Inside a life-size mannequin, two leg posts have to carry one spine. Your bar joins them. The posts are 30 mm square tubes with centres 220 mm apart, and both end at the same height under your part. The spine, also 30 mm square tube with a 2 mm wall, stands on top of it, midway between the posts.

About 15 kg rests on the spine. A blow on the mannequin's baton adds 70 N fore and aft, 1.02 m above your bar's centre line, and the posts share the result equally. The neck is open, so some rain runs down inside the spine and must not collect. One per figure, 400 a year.

The blow matters more than the weight. It gives 70 × 1.02 = 71 N m about the bar's own axis, which twists each half with about 36 N m. A closed section takes twist well: in 30 x 30 x 2 mm tube the shear is 36,000 / (2 × 28² × 2) = about 11 MPa. The 15 kg adds only about 6 MPa of bending, so plain S235 is ample.

The same 30 mm width as the posts and spine puts their walls in line for welding. At 250 mm the bar ends flush with the outer faces of the posts.

A 10 mm hole in the middle of the top face opens into the foot of the spine. Water drops through it into the bar and leaves by the open ends. The tube is sawn and drilled, and painted once the frame is welded.

CAD program (CadQuery, mm):

```python
"""Hip bar, drawn upright: Z runs along it from one end, and its -Y face is the top once it lies on the posts."""

import cadquery as cq

DRAIN_D = 10
TUBE_WALL, TUBE_R, TRACK = 2, 3, 220
TUBE, HIP_L = 30, TRACK + 30


def square_bar(size, radius, length):
    return cq.Workplane("XY").rect(size, size).extrude(length).edges("|Z").fillet(radius)


bore = square_bar(TUBE - 2 * TUBE_WALL, TUBE_R - TUBE_WALL, HIP_L)
drain = cq.Workplane("XZ", origin=(0, 0, HIP_L / 2)).circle(DRAIN_D / 2).extrude(TUBE / 2)

result = square_bar(TUBE, TUBE_R, HIP_L).cut(bore).cut(drain)
```
